Between the two tiers of a battery cabinet, a shelf carries 15 kg of batteries centred at x -32 and 5 kg at x 49. Sizes run from the centre line (x), the front wall's outer face (y) and the shelf's underside (z), in mm. End walls with inner faces at y 1.2 and 472.8 hold it by M4 screws at x ±70, z 8.5. A partition below props it at x 15 to 16.5 and has three tabs, 20 long and 1.5 high, at y 50, 235 and 420. The partition above needs M4 studs at x 6.5 and the same y. Three straps lie against its left edge at x -88, with M4 screws at y 83.5, 235.3 and 387.1, z 8.5; they go on after the batteries. Leads pass through four grommets for 16 mm holes at (42, 441), (66, 441), (66, 398) and (42, 382). The cover's inner faces are at x ±92.5. Yearly need: 3,000.

Until the straps are on, the left edge must bear its share of the batteries alone. That is 46% of 147 N, or 68 N, over a 470 mm span. A 13.5 flange on 1.5 mm galvanised steel sags about 0.6 mm under it (5WL³/384EI, I about 800 mm⁴), so thicker sheet isn't needed.

The shelf is punched and then bent up on all four sides. It is 176 wide, which puts its left flange against the straps and leaves 4.5 to the cover.

Slots of 21 x 2 take the partition's tabs with 0.5 to spare at each end and 0.25 on each side. The tabs are as high as the sheet is thick, so they end flush with the floor. Collars drawn inwards from the flanges take the wall and strap screws and leave the outer faces flat. The stud holes are 4, for pressed-in studs, and the four lead holes are 16.

The model, in CadQuery:

```python
"""Shelf."""

import cadquery as cq

WIDTH = 187
CASE_L = 475
COVER_T, WALL_T, PAN_T, BEND_R = 1, 1.2, 1.5, 1.2
COLLAR_H = 1.2  # drawn and tapped collars: with the sheet, 3.4 turns of M4 or more, which bear more than a class 4.8 screw
M4 = 4
INNER_X = WIDTH / 2 - COVER_T
PANEL_Y = CASE_L - COVER_T  # outer face of the rear panel
FRONT_Y, REAR_Y = WALL_T, PANEL_Y - WALL_T  # inner faces of the two walls
BATTERY_L = 151
BATTERY_H = 94
BATTERY_GAP = 0.8  # at both ends of each, so that a row of long cases goes in
BATTERY_PITCH = BATTERY_L + BATTERY_GAP
STRAP_T = 3
STRAP_X = INNER_X - PAN_T - STRAP_T
FILM_T = 0.25
PAD_SQUEEZED = 8.75
FRONT_BUFFER_T = 6
REAR_BUFFER_T = 9.5
LID_X = FILM_T + PAD_SQUEEZED - STRAP_X
PARTITION_X = LID_X + BATTERY_H
COLUMN_YS = [(FRONT_Y + FRONT_BUFFER_T + REAR_Y - REAR_BUFFER_T) / 2 + k * BATTERY_PITCH for k in (-1, 0, 1)]
PAN_H = 13.5
PAN_SCREW_UP = 8.5
PAN_SCREW_X = 70
PAN_SIDE_YS = (FRONT_Y + PAN_T + BEND_R, REAR_Y - PAN_T - BEND_R)  # the side flanges run right into the corners
PARTITION_SCREW_X = PARTITION_X - 8.5
TAB_L, TAB_YS = 20, (50, 235, 420)  # tabs of the partition below; the studs for the one above stand at the same y
SLOT_L, SLOT_W = TAB_L + 1, PAN_T + 0.5
GROMMET_HOLE = 16
GROMMETS = ((42, 441), (66, 441), (66, 398), (42, 382))  # plus and minus feed, minus lead, tier link


def folded(way, start, end, low, high):
    """A channel of sheet, open at the top, from start to end along way; low and high are its outer faces."""
    if way == "X":
        plane = cq.Workplane("YZ", origin=(start, 0, 0))
    else:
        plane = cq.Workplane("XZ", origin=(0, end, 0))
    return (
        plane.polyline(
            [
                (low, PAN_H),
                (low, 0),
                (high, 0),
                (high, PAN_H),
                (high - PAN_T, PAN_H),
                (high - PAN_T, PAN_T),
                (low + PAN_T, PAN_T),
                (low + PAN_T, PAN_H),
            ]
        )
        .close()
        .extrude(end - start)
        .edges(f"|{way}")
        .edges(">>Z[1]")
        .fillet(BEND_R)
        .edges(f"|{way} and <Z")
        .fillet(BEND_R + PAN_T)
    )


def collars(body, plane, stations, d, t):
    """Tapped collars, drawn up out of the face that the plane lies on."""
    places = cq.Workplane(plane).pushPoints([(s, 0) for s in stations])
    body = body.union(places.circle((d + t) / 2).extrude(COLLAR_H))
    return body.cut(places.circle(d / 2).extrude(t + 0.1, both=True))


def holes(body, places, d):
    return body.cut(cq.Workplane("XY").pushPoints(places).circle(d / 2).extrude(PAN_T))


FLOOR_STUDS = [(PARTITION_SCREW_X, y) for y in TAB_YS]

# the pan; z = 0 is the underside
corner = PAN_T + BEND_R
shelf = folded("Y", *PAN_SIDE_YS, -STRAP_X, STRAP_X).union(
    folded("X", corner - STRAP_X, STRAP_X - corner, FRONT_Y, REAR_Y)
)
for way, y in ((1, FRONT_Y + PAN_T), (-1, REAR_Y - PAN_T)):
    wall = cq.Plane(origin=(0, y, PAN_SCREW_UP), xDir=(1, 0, 0), normal=(0, way, 0))
    shelf = collars(shelf, wall, (-PAN_SCREW_X, PAN_SCREW_X), M4, PAN_T)

# it lies on the partition, whose tabs it takes, and the straps screw to its left flange
flange = cq.Plane(origin=(PAN_T - STRAP_X, 0, PAN_SCREW_UP), xDir=(0, 1, 0), normal=(1, 0, 0))
shelf = collars(shelf, flange, COLUMN_YS, M4, PAN_T)
shelf = shelf.cut(
    cq.Workplane("XY")
    .pushPoints([(PARTITION_X + PAN_T / 2, y) for y in TAB_YS])
    .rect(SLOT_W, SLOT_L)
    .extrude(PAN_T)
)

shelf = holes(shelf, GROMMETS, GROMMET_HOLE)
shelf = holes(shelf, FLOOR_STUDS, M4)

result = shelf
```
